- Passes the push of a ball nut to the carriage above it: 2,375 N at peak, either way, and up to 6.1 kN in a crash.
- Datum: screw axis, at the carriage's middle.
- Nut: threaded nose M24 × 1.5, 16 mm long; its 30 mm shoulder bears 10 mm from the middle, toward the motor. The 15.9 mm screw runs on through.
- Carriage: flat face 16.5 mm above the axis. M5 screws come down at ±11.5 mm, 20 and 40 mm from the middle toward the free end, reaching 10 mm below that face. A cross slot 9 mm wide and 3.5 deep lies at the middle.
- Nut height varies between stages by up to 0.3 mm either way, and its sideways place too. Neither may bend the screw.
- The block runs in a channel 41 mm wide, with its floor 22 mm below the axis. From 8 mm above the axis up to the carriage, the guides' ball blocks stand on both sides and leave only 33 mm between them, centred on the axis.
- 300 a year.

The block must be rigid along the screw, yet adjustable in the other two directions. Its top therefore stands 16 mm above the axis, leaving room for a shim of 0.2 to 0.8 mm. A tongue 8.94 mm wide keeps it square in the cross slot but lets it float sideways until the screws are tight.

It is 32 mm wide and 56 long. Only 4 mm of metal remains above the nose thread, so the foot's four M5 threads sit behind it, where the bore narrows to 17.5 mm. Tightened to 6 N m they clamp with about 22 kN, which holds 4.4 kN at a friction of 0.2. A 6.1 kN crash can make the block slip, so it must be checked afterwards.

Milled 6061 suits the quantity. The nose thread is cut together with the face that the nut bears on. An M4 set screw from below stops the nut from unscrewing.

CAD program (CadQuery, mm):

```python
"""Nut block. The screw runs along z, toward the free end; y is the height, and z = 0 the carriage's middle."""

import math
import cadquery as cq

PITCH = {2: 0.4, 3: 0.5, 4: 0.7, 5: 0.8, 6: 1.0}
DRILL_POINT = 140
SEAT_Z = 34
SCREW_Z = 29
BLOCK_TOP = 13
CARRIAGE_Z = SEAT_Z + BLOCK_TOP
RIB_H = 1.5
KEY_W = 9
KEY_PLAY = 0.06
NOSE_D = 24
NOSE_PITCH = 1.5
NUT_BLOCK_W, NUT_BLOCK_L, NUT_BLOCK_UNDER, NUT_BLOCK_BORE = 32, 56, 18, 17.5
NUT_FACE = 10  # the nut bears this far beyond the carriage's middle
NOSE_TAP, NOSE_ROOM = 21, 23.5  # full thread to 16.5 behind a tap's lead of three pitches
SHIM_T = 0.5
SHIM_AT = NUT_BLOCK_L - NUT_FACE - NUT_BLOCK_W / 2  # middle of the square foot, from the carriage's toward the free end
NUT_BLOCK_TOP, TONGUE_H = CARRIAGE_Z - RIB_H - SHIM_T - SCREW_Z, 3.5
SHIM_HOLES, NUT_TAP = [(side * 11.5, way * 10) for side in (-1, 1) for way in (-1, 1)], 11
NUT_SCREWS = [(x, y - SHIM_AT) for x, y in SHIM_HOLES]


def turned(*outline):
    """A solid of revolution about z, from its (radius, z) outline."""
    return cq.Workplane("XZ").polyline(outline).close().revolve(360, (0, 0), (0, 1))


def drill_depth(d, thread):
    return thread + 2 * PITCH[d]


def point_length(d):
    return d / 2 / math.tan(math.radians(DRILL_POINT / 2))


def tapped(d, thread):
    """A blind tapped hole that runs down from z = 0, with its tap drill."""
    core, deep = d - PITCH[d], drill_depth(d, thread)
    return turned((0, 0), (d / 2, 0), (d / 2, -thread), (core / 2, -thread), (core / 2, -deep), (0, -deep - point_length(core)))


nose, core, bore = NOSE_D / 2, (NOSE_D - NOSE_PITCH) / 2, NUT_BLOCK_BORE / 2
block = (
    cq.Workplane("XY")
    .box(NUT_BLOCK_W, NUT_BLOCK_UNDER + NUT_BLOCK_TOP, NUT_BLOCK_L, centered=(True, False, False))
    .translate((0, -NUT_BLOCK_UNDER, -NUT_FACE))
)
block = block.cut(
    turned(
        (0, 0), (nose, 0), (nose, NOSE_TAP), (core, NOSE_TAP),
        (core, NOSE_ROOM), (bore, NOSE_ROOM), (bore, NUT_BLOCK_L), (0, NUT_BLOCK_L),
    ).translate((0, 0, -NUT_FACE))
)

# the tongue sets the block square, and lets it float sideways
block = block.union(
    cq.Workplane("XY")
    .box(NUT_BLOCK_W, TONGUE_H, KEY_W - KEY_PLAY, centered=(True, False, True))
    .translate((0, NUT_BLOCK_TOP, 0))
)

screw_hole = tapped(5, NUT_TAP).rotate((0, 0, 0), (1, 0, 0), -90)
for x, y in NUT_SCREWS:
    block = block.cut(screw_hole.translate((x, NUT_BLOCK_TOP, -y)))

# set screw that locks the nut
block = block.cut(
    cq.Workplane("XZ", origin=(0, -NUT_BLOCK_UNDER, 0)).circle(4 / 2).extrude(-NUT_BLOCK_UNDER)
)

result = block
```
